Behind a small hatch in a patrol robot's tail sit its main switch, charging socket and brake-release key. This part houses them and keeps rain out of the electronics. Origin: centre of the opening, on the panel's outer face; u across, v up the panel, w outward.

- The panel is 3 mm ABS and leans forward 12 degrees at the top; opening 156 x 84 mm.
- Hatch: 154 x 80.6 x 3 mm, turning 90 degrees on two 3 mm pins at v = 18, w = -6.5. Its upper end swings inward. Magnets, 6 x 2 mm, sit in its back at v = -12 and 35; it should hold both shut and open.
- Switch and socket have 22 mm barrels, the key 16 mm. The switch has 10 mm of thread, its nut takes 4 mm, and its body behind is 46 mm square.
- Rain that gets past the hatch must run out again.
- 100 a year.

It is a tray with a sloping floor, ribs and pockets, at 100 a year: printed in ASA, which stands weather and bonds to the panel. A flange of 180 x 106 mm laps the opening by 11 to 12 mm all round. The glue has all of that at the sides and the foot, but 8 mm along the top, where the cavity reaches 3 mm above the opening.

The hatch's upper end swings in to about w = -29, so the cavity goes back to -31.1. The floor drops 9 mm over its depth. With the panel's lean taken off, that still falls 6 degrees outward, and it ends level with the opening's lower edge, so water runs out.

A rib in the middle stops the hatch when shut and a step stops it at 90 degrees; each holds a magnet facing one of the hatch's. The back wall is 3 mm, which the switch's thread spans with its nut. The switch sits at u = 42, the socket at -58 and the key at -24, which leaves room for the switch's body. The pins pass through the side walls, and those holes need sealant.

The model, in FreeCAD:

```python
"""Hatch box."""

import FreeCAD as App
import Part
from FreeCAD import Vector

WALL = 3  # formed panels
BOND = 0.1  # glue line
BUTTON_D = 16
HATCH_PIVOT, HATCH_PIN, HATCH_BOX = (18, -6.5), 3, (160, 90, 28)  # pivot: up the slope, and outward
HATCH_MAGNETS = (-12, 35)
HATCH_DRAIN = (-41, -32)  # the box's floor at its mouth and at its back: it falls 6 degrees outward
SWITCH_AT = (42, -10)
SOCKET_AT = (-58, -10)
RELEASE_AT = (-24, -10)
X, Y, Z = Vector(1, 0, 0), Vector(0, 1, 0), Vector(0, 0, 1)


def oblong(length, width, radius, start, end):
    slab = Part.makeBox(length, width, end - start, Vector(-length / 2, -width / 2, start))
    upright = [e for e in slab.Edges if e.BoundBox.ZLength > (end - start) / 2]
    return slab.makeFillet(radius, upright)


def block(xs, ys, zs):
    return Part.makeBox(*(abs(b - a) for a, b in (xs, ys, zs)), Vector(min(xs), min(ys), min(zs)))


def rod(d, at, way, length):
    return Part.makeCylinder(d / 2, length, Vector(*at), way)


def pair(value):
    return -value, value


HATCH_REST = (0, HATCH_PIVOT[0] - HATCH_PIVOT[1] - WALL - BOND, sum(HATCH_PIVOT) - HATCH_MAGNETS[1])  # where the upper magnet lands when it is open

length, width, depth = HATCH_BOX
top = -WALL - BOND
box = oblong(length + 20, width + 16, 6, top - 2, top)
box = box.fuse(oblong(length + 10, width + 6, 5, top - depth - WALL, top)).removeSplitter()

section = [(width / 2, top), (width / 2, top - depth), (HATCH_DRAIN[1], top - depth), (HATCH_DRAIN[0], top)]
corners = [Vector(-(length / 2 - 2), y, z) for y, z in section]
cavity = Part.Face(Part.makePolygon(corners + corners[:1])).extrude(X * (length - 4))
box = box.cut(cavity)

rib = block(pair(7), (-width / 2, HATCH_MAGNETS[0] + 6), (top - depth, top))  # the hatch shuts on this rib
step = block(pair(7), (HATCH_MAGNETS[0], HATCH_REST[1]), (top - depth, HATCH_REST[2] + 6))  # and opens against its step
box = box.fuse(rib).fuse(step).removeSplitter()

holes = [rod(6.2, (0, HATCH_MAGNETS[0], top), -Z, 2), rod(6.2, HATCH_REST, -Y, 2)]
holes.append(rod(HATCH_PIN + 0.1, (-length, *HATCH_PIVOT), X, 2 * length))
holes += [rod(d + 0.4, (*at, top), -Z, 40) for at, d in ((SWITCH_AT, 22), (SOCKET_AT, 22), (RELEASE_AT, BUTTON_D))]
for hole in holes:
    box = box.cut(hole)

result = box.removeSplitter()
Part.show(result)
```
